- Floor of a robot's turning body: it joins two upright side plates to the turning spindle.
- Datum: turning axis, x rearward, y right.
- Spindle below: flange Ø112, pilot Ø40 standing 6 mm up, M5 threads on Ø96 at ±45° and ±115°.
- Side plates: inner faces at y ±108. Their 3 mm feet lie under the floor, flat from y ±86 to ±104, then bend up. M5 × 8 screws come from below at x −25, 98, 221, y ±94.
- On top: four switch brackets, M4 screws at x 25 and 37, y −62, −15.1, 15.1 and 48. Two cable clips, M4 at (92, ±54).
- Load: 32 N m tipping, 160 N down.
- Required: 60 a year, in plain view in a classroom.

Everything meets this floor on flat faces, so it stays a flat plate: 6 mm 5052, laser-cut, drilled and tapped, tumbled and powder-coated. The threads and the pilot hole are masked from the powder, which at 0.06 to 0.1 mm a side would clog the threads and take most or all of the hole's 0.2 mm of play.

The thickness serves the threads. An M5 × 8 screw passes the 3 mm foot and has 5 mm left, which the plate holds without nuts. It also serves strength. Across the pilot hole 167 mm of width remain, so 32 N m gives 32,000 / (167 × 6² / 6) = 32 MPa, a sixth of the 193 MPa or so at which 5052-H32 yields.

The plate is 290 mm long and 207 mm wide. Its edges end at y ±103.5, just before the feet begin to bend; a wider plate would ride up on the bends.

The pilot hole is Ø40.2, so the spindle centres the body and the four M5 screws only clamp. Their uneven angles allow just one fore-and-aft position.

The part in FreeCAD (millimetres):

```python
"""Pan."""

import math

import FreeCAD as App
import Part
from FreeCAD import Vector

PIVOT = (-31, 407)
PLATE = 3
THICK = 6
PLATE_BEND = 4
PLAY = 0.2
CLEAR = {3: 3.4, 4: 4.5, 5: 5.5, 6: 6.6}  # ISO 273
PAN_PCD = 96
PAN_PILOT = 40
LEAD_P_CLIP_REACH = 13  # from the leads' middle to the screw
PAN_FRONT, PAN_REAR, PAN_W = 47, -243, 207
PAN_SCREW_X, PAN_SCREW_Z = (25, -98, -221), 94
P_CLIP_AT = (-92, 67)
SWITCH_T = 6
SWITCH_GAP = 2
BRACKET_FOOT = 14
BRACKET_HOLES = 12
SHOULDER_W = 27
WHEEL_W = 16
BUSH = (16, 20, 8, 24, 2)  # flanged sintered bush: bore, outside, length, flange, its thickness
BUSH_T = BUSH[4]
WRIST_WHEEL_Z = PLAY / 2 + BUSH_T + WHEEL_W
UPPER_OUT = 89
FORE_OUT = 51
UPPER_IN = UPPER_OUT - PLATE


def polar(radius, degrees):
    return radius * math.cos(math.radians(degrees)), radius * math.sin(math.radians(degrees))


def pierce(sheet, points, diameter, t):
    """Holes through a sheet of thickness t, each up from z = 0 of its place."""
    return sheet.cut([Part.makeCylinder(diameter / 2, t, Vector(x, y, 0)) for x, y in points])


PAN_BOLTS = [polar(PAN_PCD / 2, angle) for angle in (45, 115, -115, -45)]  # uneven, to clock the pan and clear a bar that runs across 30 mm above it at x -36
BRACKET_REACH = PLATE_BEND + BRACKET_FOOT / 2
SHOULDER_FACE = SHOULDER_W - UPPER_IN
SWITCHED_FACES = [(SHOULDER_FACE, 1), (FORE_OUT, 1), (WRIST_WHEEL_Z, 1), (-WRIST_WHEEL_Z, -1)]  # the wheels' magnet faces, and the way that they look
BRACKET_SCREWS = [(PIVOT[0] + x, face + way * (SWITCH_GAP + SWITCH_T - BRACKET_REACH)) for face, way in SWITCHED_FACES for x in (-BRACKET_HOLES / 2, BRACKET_HOLES / 2)]
PAN_SCREWS = [(x, side * PAN_SCREW_Z) for side in (1, -1) for x in PAN_SCREW_X]
P_CLIP_SCREWS = [(P_CLIP_AT[0], side * (P_CLIP_AT[1] - LEAD_P_CLIP_REACH)) for side in (1, -1)]
seen_from_above = lambda points: [(-x, z) for x, z in points]


pan = Part.makeBox(PAN_FRONT - PAN_REAR, PAN_W, THICK, Vector(-PAN_FRONT, -PAN_W / 2, 0))
pan = pan.makeFillet(3, [e for e in pan.Edges if e.BoundBox.ZLength > THICK / 2])
pan = pierce(pan, [(0, 0)], PAN_PILOT + PLAY, THICK)
pan = pierce(pan, PAN_BOLTS, CLEAR[5], THICK)
pan = pierce(pan, seen_from_above(PAN_SCREWS), 5, THICK)
pan = pierce(pan, seen_from_above(BRACKET_SCREWS + P_CLIP_SCREWS), 4, THICK)

result = pan
Part.show(result)
```
